- Part of the linkage that keeps a palletizing robot's tool level. It swings on the elbow and passes the pull of one link to another.
- Datum: pivot axis and mid-plane. Front pin at (423.5, 275.0), rear pin at (-414.5, 279.6).
- The links run in planes 56 to either side of the mid-plane, the front one on the minus side and the rear one on the plus side. Their eyes are 52 wide.
- Each pin has a Ø48 shank, a head with eight M5 screws on Ø76, and 55 from under its head to the link's eye.
- Pivot: taper roller pair 60 x 95, 41 over the cups, its middle 5 to the plus side; seal 70 x 85 x 7 on the minus side. A cap with a 4.5 spigot and six M5 screws on Ø114 closes the plus side.
- Loads: 12 kN at the rear pin, 8 kN at the front, both ways.
- 150 a year.

Because the links run 56 beside the lever, 12 kN at the rear pin also bends its arm sideways, with 0.67 kN m. A flat plate is weak that way. I cast an open section: a 20 mm web with a rim 20 wide and 46 high round both sides. The two rims alone bring this stress down to about 50 MPa.

Ductile iron in sand suits 150 a year and gives this shape directly, with the eyes cored. Only the faces, bores and screw holes are cut.

The pin lugs are 50 thick, which leaves 5 to each link. Each has a Ø48 bore and eight M5 threads.

The hub is 60 wide. Its Ø95 bore is 45.5 deep, the cap's spigot plus the cups, so cap and shoulder hold the cups between them. Beyond the shoulder is the seal's Ø85 seat, behind a 1.5 lip. Three 8 mm holes in the web hold the casting for machining and painting.

The part in build123d (millimetres):

```python
"""Bell crank."""

from math import acos, atan2, cos, degrees, radians, sin, tan
from typing import NamedTuple
from build123d import *

class Seat(NamedTuple):
    """A stepped bore under a face: (diameter, depth from the face) for each step. fits: the steps that take a ring, seal or spigot."""
    at: Location
    steps: list
    fits: tuple = (0,)


class Holes(NamedTuple):
    """A pattern of holes under a face. sink: a counterbore's (diameter, depth); pitch: of a fine thread."""
    at: Location
    points: list
    d: float
    depth: float
    tapped: bool = False
    sink: tuple = None
    pitch: float = 0


def polar(radius, angle):
    return Vector(radius * cos(radians(angle)), radius * sin(radians(angle)))


def circle(diameter, count, first=0):
    return [polar(diameter / 2, first + 360 * k / count) for k in range(count)]


def up(z, point=(0, 0)):
    """A face at height z that looks up."""
    return Pos(Vector(point)) * Pos(0, 0, z)


def down(z, point=(0, 0)):
    return up(z, point) * Rot(180, 0, 0)


def tooling(z, depth, *points):
    """Holes by which a casting is screwed to the machine's plate and hung up for painting."""
    return Holes(up(z), [Vector(point) for point in points], 8, depth)


MAST = polar(500, 146)
HORN = polar(505, 33)
DRAFT, BOSS_DRAFT, LEAD_IN, PAD = tan(radians(1.2)), tan(radians(1.4)), 0.8, 2  # PAD: how far a machined face stands above the cast one
TIGHT = 0.02  # where a bearing's ring is pressed: onto the shaft (m6), off the housing (N7)
EYE_SEAL = (48, 62, 7)
BELL_BEARING = (60, 95, 52)
BELL_SEAL = (70, 85, 7)
SEAL_BACK = 1.5  # the seals of the eyes and the bell crank go in ahead of their bearings, down to a shoulder so thick
CUP_STEP = 5.5
EYE_LIP = 9
LUG = 50
PIN_CIRCLE = circle(76, 8, 22.5)


def pin_seat(at, thickness=LUG):
    return Seat(at, [(EYE_SEAL[0], thickness)]), Holes(at, PIN_CIRCLE, 5, 14, True)


BELL_OUTLINE, BELL_HUB = [(0, 0, 122), -720, (HORN.X, HORN.Y, 64), -600, (MAST.X, MAST.Y, 62), -720], 30
BELL_SPIGOT, BELL_ABUTMENT = 4.5, 91  # cap and shoulder hold the two cups between them
BELL_SEAT = Seat(up(BELL_HUB), [(BELL_BEARING[1] - TIGHT, BELL_SPIGOT + BELL_BEARING[2] - 2 * CUP_STEP), (BELL_ABUTMENT, 2 * BELL_HUB - EYE_LIP), (BELL_SEAL[1], 2 * BELL_HUB - SEAL_BACK), (78, 2 * BELL_HUB)], (0, 2))
BELL_BOLTS = Holes(BELL_SEAT.at, circle(114, 6), 5, 14, True)
BELL_FRONT, BELL_REAR = pin_seat(up(LUG / 2, HORN)), pin_seat(down(-LUG / 2, MAST))
BELL_EYES, BELL_WEB = [((0, 0), 76, BELL_HUB), (HORN, 56, LUG / 2), (MAST, 55, LUG / 2)], 20
BELL_BOSS = (135, 30)
BELL_TOOLING = tooling(BELL_WEB / 2, BELL_WEB, (0, -88), 0.86 * HORN, 0.86 * MAST)


def outline(shape, inset=0):
    """A face drawn anticlockwise round circles (x, y, radius), joined by tangents, or by an arc where its radius stands between them."""
    if len(shape) == 1:
        return Pos(*shape[0][:2]) * Face(Wire.make_circle(shape[0][2] - inset))
    circles = []
    for k, item in enumerate(shape):
        if isinstance(item, tuple):
            circles.append((Vector(item[:2]), item[2]))
            continue
        (*a, ra), (*b, rb) = shape[k - 1], shape[(k + 1) % len(shape)]
        chord = Vector(b) - Vector(a)
        angle = degrees(acos(((item - ra) ** 2 + chord.length ** 2 - (item - rb) ** 2) / (2 * abs(item - ra) * chord.length)))
        circles.append((Vector(a) + chord.normalized().rotate(Axis.Z, angle if item > 0 else -angle) * abs(item - ra), item))
    pairs = list(zip(circles, circles[1:] + circles[:1]))
    normals = [degrees(atan2((b - a).Y, (b - a).X) - acos(round((ra - rb) / (b - a).length, 10))) for (a, ra), (b, rb) in pairs]
    edges = []
    for k, ((a, ra), (b, rb)) in enumerate(pairs):
        sweep_angle = (normals[k] - normals[k - 1]) % 360 - (360 if ra < 0 else 0)
        edges.append(Edge.make_three_point_arc(*(a + polar(ra - inset, normals[k - 1] + sweep_angle * t) for t in (0, 0.5, 1))))
        start, end = a + polar(ra - inset, normals[k]), b + polar(rb - inset, normals[k])
        if (end - start).length > 0.01:
            edges.append(Edge.make_line(start, end))
    return Face(Wire(edges))


def slab(shape, start, end, edge=0, inset=0, parting=None, draft=DRAFT):
    """An outline raised from start to end, with draft away from the parting (start, if none is given) and its free edges rounded."""
    levels = [start, end] if parting is None else [start, parting, end]
    with BuildPart(mode=Mode.PRIVATE) as body:
        loft([Pos(0, 0, z) * outline(shape, inset + draft * abs(z - levels[-2])) for z in sorted(levels)], ruled=True)
        if edge:
            free = [end] if parting is None else [start, end]
            fillet([e for e in body.edges() if any(abs(e.center().Z - z) < 1e-4 for z in free)], edge)
    return body.part


def boss(point, radius, start, end, edge=0, parting=None):
    return slab([(*tuple(point)[:2], radius)], start, end, edge, parting=parting, draft=BOSS_DRAFT)


def half_section(points):
    return Face(Wire.make_polygon([(r, 0, z) for r, z in points]))


def bore(*seats):
    """Cuts stepped bores, with a lead-in before each fit."""
    for seat in seats:
        points, top = [], 0
        for k, (d, depth) in enumerate(seat.steps):
            entry = [(d / 2 + LEAD_IN, -top), (d / 2, -top - LEAD_IN)] if k in seat.fits else [(d / 2, -top)]
            points, top = points + entry + [(d / 2, -depth)], depth
        revolve(seat.at * half_section([(0, 1), (points[0][0], 1), *points, (0, -top)]), Axis(seat.at), mode=Mode.SUBTRACT)


def spots(holes, lift=0):
    return [holes.at * up(lift, point) for point in holes.points]


def drill(*patterns):
    for holes in patterns:
        with Locations(*spots(holes)):
            for d, depth in [(holes.d, holes.depth)] + [holes.sink] * bool(holes.sink):
                Cylinder(d / 2, depth, align=HANGING, mode=Mode.SUBTRACT)


def machine(*pairs):
    for seat, holes in pairs:
        bore(seat)
        drill(holes)


HANGING = (Align.CENTER, Align.CENTER, Align.MAX)


def ribbed_lever(shape, half, rim, web, eyes):
    """A cast lever with a raised rim on both sides of its web; eyes: (centre, radius, half width)."""
    with BuildPart() as lever:
        add(slab(shape, -half, half, 4, parting=0))
        for way in (-1, 1):
            add(slab(shape, way * (half + 1), way * web / 2, 4, rim, draft=0.1), mode=Mode.SUBTRACT)
        add([boss(centre, radius, -width, width, parting=0) for centre, radius, width in eyes])
    return lever.part


def bell_crank_casting():
    with BuildPart() as bell:
        add(ribbed_lever(BELL_OUTLINE, LUG / 2 - PAD, 20, BELL_WEB, BELL_EYES))
        add(boss(BELL_BOSS, 14, -BELL_WEB, BELL_WEB, 4, parting=0))
    return bell.part


with BuildPart() as bell:
    add(bell_crank_casting())
    machine((BELL_SEAT, BELL_BOLTS), BELL_FRONT, BELL_REAR)
    drill(BELL_TOOLING)

result = bell.part
```
